Inside a robot's cast base, a 16 mm cable bundle rolls in a loop round a fixed pedestal 168 mm across as the robot turns 170° each way, and this wall keeps the bundle off the pedestal's rough iron. Heights count from the base's floor: a polypropylene ring plate, 3 mm thick with an inner edge of 200 mm diameter and a 90° sector missing, lies on the floor and carries the wall; the upper run of the loop has its axis at 138 mm, and a second plate turns overhead with its underside at 151 mm. Two 6 mm grease hoses leave the pedestal through the missing sector, within the lowest 60 mm; 1,200 are needed a year.

The bundle rubs here at every turn of the robot, so the wall should be smooth and kind to a cable sleeve. Polypropylene is, and it welds to the plate below.

A strip 2 mm thick is laser cut, bent hot and welded into a ring of 200 mm outside diameter. It fits the plate's inner edge and is welded along it, and it stands 14 mm clear of the pedestal. Its height of 148 mm covers the upper run, whose top is at 146 mm, and leaves 3 mm under the turning plate.

Over the missing sector the strip is cut away to 73 mm, which is the door for the hoses. The 75 mm above the door stay, so the ring remains closed and the upper run is guided all the way round.

The model, in build123d:

```python
"""Loop inner wall."""

import math
from build123d import *

def polar(radius, angle, centre=(0, 0)):
    return centre[0] + radius * math.cos(math.radians(angle)), centre[1] + radius * math.sin(math.radians(angle))


LOOP_PLATE = (292, 200)
LOOP_GAP = 90
LOOP_GAP_ANGLE = 80
LOOP_WALL_T, LOOP_WALL_H, LOOP_DOOR_H = 2, 148, 73


def outline(points, plane=Plane.XY):
    """A closed sketch through points; a third number rounds that corner."""
    with BuildSketch(mode=Mode.PRIVATE) as sketch:
        with BuildLine():
            Polyline(*[p[:2] for p in points], close=True)
        make_face()
        for x, y, radius in (p for p in points if len(p) > 2):
            fillet(sketch.vertices().sort_by_distance((x, y, 0))[0], radius)
    face = sketch.sketch.face()
    return plane * (face if face.normal_at().Z > 0 else -face)


def cut_circles(points, diameter):
    with Locations(*points):
        Circle(diameter / 2, mode=Mode.SUBTRACT)


def flat_ring(outer, inner, thickness, holes=(), hole=0):
    with BuildPart() as disc:
        with BuildSketch():
            Circle(outer / 2)
            Circle(inner / 2, mode=Mode.SUBTRACT)
            if holes:
                cut_circles(holes, hole)
        extrude(amount=thickness)
    return disc.part


def loop_gap(height):
    """Cuts away the plate's missing sector from the floor up to this height, as the door for the hoses"""
    extrude(outline([(0, 0), *(polar(LOOP_PLATE[0], LOOP_GAP_ANGLE + side * LOOP_GAP / 2) for side in (-1, 1))]), height, mode=Mode.SUBTRACT)


inside = LOOP_PLATE[1] - 2 * LOOP_WALL_T

with BuildPart() as wall:
    add(flat_ring(inside + 2 * LOOP_WALL_T, inside, LOOP_WALL_H))
    loop_gap(LOOP_DOOR_H)

result = wall.part
```
